A tilt sensor hangs under the rover's beam, above sand and stones. Give it a guard.

The sensor's case is 40 mm along the beam, 30 mm across and 16 mm deep. Its foot is 20 mm along, 50 mm across and 3 mm thick, centred on the case, and is screwed to the beam's flat underside by itself. Your part must not touch or load it. One lead, 4 mm thick, leaves an end of the case and runs along the beam, its middle 7 mm below the underside. The beam is 150 mm wide with a 5 mm wall, which can be tapped anywhere round the sensor.

Expect stones and the odd scrape when the chassis is set down. The guard comes off for calibration. Two a year, with no money for tooling.

For two pieces a year, the quickest stiff guard is a block milled from 6061 plate: 84 x 80 x 27 mm, open toward the beam.

The pocket is 76 x 56 mm and 24 mm deep. That leaves 3 mm beside each end of the sensor's foot and 8 mm under its case, so a scrape on the guard doesn't reach it. Pocket corners have a 7 mm radius for a stout cutter.

The two side walls are 12 mm thick because the screws run through them: four 4.5 mm holes, with 3.75 mm of metal on either side, for M4 screws into the beam. End walls are 4 mm and the floor 3 mm. A notch in one end wall, 8 mm wide and 12 mm deep, lets the lead out. It also lets some dust in; this guard stops stones, not dust.

CAD program (build123d, mm):

```python
"""Tilt housing. Its open side lies on z = 0."""

from build123d import *

CLEAR = {3: 3.4, 4: 4.5, 5: 5.5, 6: 6.6, 8: 9}  # clearance holes, ISO 273 medium
BULKHEAD_CORNER = 4
TILT_HOUSING = (84, 80, 27)
TILT_ROOM = (76, 56, 24)
TILT_CORNER_R = 7
TILT_SCREWS = [(x, y) for x in (-26, 26) for y in (-34, 34)]
TILT_NOTCH = (8, 12)
UP = (Align.CENTER, Align.CENTER, Align.MIN)

with BuildPart() as housing:
    with BuildSketch():
        RectangleRounded(*TILT_HOUSING[:2], BULKHEAD_CORNER)
    extrude(amount=TILT_HOUSING[2])
    with BuildSketch():
        RectangleRounded(*TILT_ROOM[:2], TILT_CORNER_R)
    extrude(amount=TILT_ROOM[2], mode=Mode.SUBTRACT)
    with Locations((-TILT_HOUSING[0] / 2, 0)):
        Box(TILT_ROOM[0], *TILT_NOTCH, align=UP, mode=Mode.SUBTRACT)
    with Locations(*TILT_SCREWS):
        Hole(CLEAR[4] / 2)

result = housing.part
```
